On the roof of a pool robot a thumb slider moves 7 mm to switch it on. Please design the bezel that it runs in. Everything here is flooded, so nothing has to seal.

The roof is an arc of 138 mm radius, 3.4 mm thick. Its opening is a round-ended slot, 54.8 x 25.8 mm seen from above, with its middle 35 mm behind the crown. The slider moves along the tangent at 15° from the crown. From that tangent point its middle travels from 2.5 mm down the slope to 4.5 mm up it. It is 40 x 20 mm, and its foot runs 6 mm below the tangent plane. Two 6.4 mm stems, 11.5 mm each side of its middle, go down to a magnet carrier whose top is 8.4 mm below that plane. A 1.5 mm thick O-ring, 9 mm across, in a 0.8 mm recess in the carrier's middle rubs upward to hold the setting. Thumb force is up to 20 N. 40,000 a year.

The bezel is a shallow well hung in the roof's opening. Its flange, 57 x 28 mm, overlaps the edge by 1.1 mm all round and follows the roof's curve, standing only 0.9 mm proud. It is glued there, so no screws come up through a visible face.

The floor lies parallel to the slider's path, 6 mm below the tangent plane, and is 2 mm thick. The O-ring then has 1.2 mm between floor and recess, a 20% squeeze, and the underside is its brake. Only 8.5 mm of floor lies between the two stem slots, though, so at each end of the travel the ring laps 3.5 to 4 mm over a slot's end. Over two thirds of it still presses, but a sharp edge would nibble the rubber at every stroke. So the slots' edges have a 0.5 mm round on the underside. Where the floor's tilt makes it shallowest it still reaches 0.37 mm up, more than the 0.3 mm that the rubber springs up.

Two slots pass the stems. They are 6.9 mm wide for 0.25 mm of play each side, and long enough for the 7 mm travel with about a quarter of a millimetre over at the lower end and 0.4 mm at the upper, where the stems meet the round. There they stop the slider. The well's walls are 1.6 mm thick.

It is moulded in ASA, which keeps its colour in sun. The slots run straight up, so the whole piece draws without slides.

CAD program (build123d, mm):

```python
"""Switch bezel, placed as on the robot: z = 0 is the ground, and the roof's crown lies at x = 0, z = 217. X runs to the rear, down the slope."""

import math
from build123d import *

SIGNS = (-1, 1)
DOME_R, DOME_CZ = 138, 79  # the roof is an arc about Y
SWITCH_TILT, SWITCH_TRAVEL, SWITCH_FLOOR = 15, 7, -6
BEZEL_X, BEZEL_L, BEZEL_W = 35, 57, 28
SLIDER_SET = 2.5
STEM_X = 11.5


def tan(degrees):
    return math.tan(math.radians(degrees))


def polar(r, degrees):
    return r * math.cos(math.radians(degrees)), r * math.sin(math.radians(degrees))


def turned(profile, at=Plane.XY, arc=360):
    """A profile of (radius, height) or (radius, height, corner radius), revolved about the normal of a plane."""
    with BuildPart() as body:
        with BuildSketch(Plane.XZ) as section:
            Polygon(*[p[:2] for p in profile], align=None)
            for p in profile:
                if len(p) == 3:
                    fillet(section.vertices().sort_by_distance((p[0], p[1], 0))[0], p[2])
        revolve(axis=Axis.Z, revolution_arc=arc)
    return body.part.moved(Location(at))


def raised(face, z0, z1, draft=1.0, at=Plane.XY):
    """An outline at z0, extruded to z1 and drawing in by the draft."""
    with BuildPart() as body:
        extrude(face, amount=abs(z1 - z0), dir=(0, 0, 1), taper=draft)
        if z1 < z0:
            mirror(about=Plane.XY, mode=Mode.REPLACE)
    return body.part.moved(Location(at.offset(z0)))


def bezel_plan(grow=0.0):
    with BuildSketch() as plan:
        with Locations((BEZEL_X, 0)):
            SlotOverall(BEZEL_L + 2 * grow, BEZEL_W + 2 * grow)
    return plan.face()


def roof_drum(height):
    """The dome's roof as a whole drum, raised by a height."""
    return turned([(0, -30), (DOME_R + height, -30), (DOME_R + height, 30), (0, 30)], Plane((0, 0, DOME_CZ), x_dir=(0, 0, -1), z_dir=(0, 1, 0)))


SWITCH = Plane((polar(DOME_R, 90 - SWITCH_TILT)[0], 0, DOME_CZ + polar(DOME_R, 90 - SWITCH_TILT)[1]), x_dir=(1, 0, -tan(SWITCH_TILT)),
               z_dir=(tan(SWITCH_TILT), 0, 1))
STEM_D = 6.4

with BuildPart() as flange:
    add(raised(bezel_plan(), 195, 222, 0))
    add(roof_drum(0.9), mode=Mode.INTERSECT)
    add(roof_drum(0.02), mode=Mode.SUBTRACT)
with BuildPart() as well:
    add(raised(bezel_plan(-2.8), 222, 190, 1))
    split(bisect_by=SWITCH.offset(SWITCH_FLOOR), keep=Keep.TOP)
with BuildPart() as bezel:
    add(raised(bezel_plan(-1.2), 222, 190, 1))
    split(bisect_by=SWITCH.offset(SWITCH_FLOOR - 2), keep=Keep.TOP)
    add(roof_drum(0.5), mode=Mode.INTERSECT)
    add(flange.part)
    add(well.part, mode=Mode.SUBTRACT)
    for s in SIGNS:  # slots for the slider's stems
        with BuildSketch(Plane.XY.offset(190)):
            with Locations((SWITCH.from_local_coords((SLIDER_SET + s * STEM_X - SWITCH_TRAVEL / 2, 0, SWITCH_FLOOR - 1)).X, 0)):
                SlotOverall((SWITCH_TRAVEL + STEM_D) * math.cos(math.radians(SWITCH_TILT)) + 1.05, STEM_D + 0.5)
        extrude(amount=25, mode=Mode.SUBTRACT)
    underside = min((f for f in bezel.faces() if f.geom_type == GeomType.PLANE and f.inner_wires()), key=lambda f: f.center().Z)
    fillet([e for w in underside.inner_wires() for e in w.edges()], 0.5)  # the O-ring rubs across the slots' ends

result = bezel.part
```
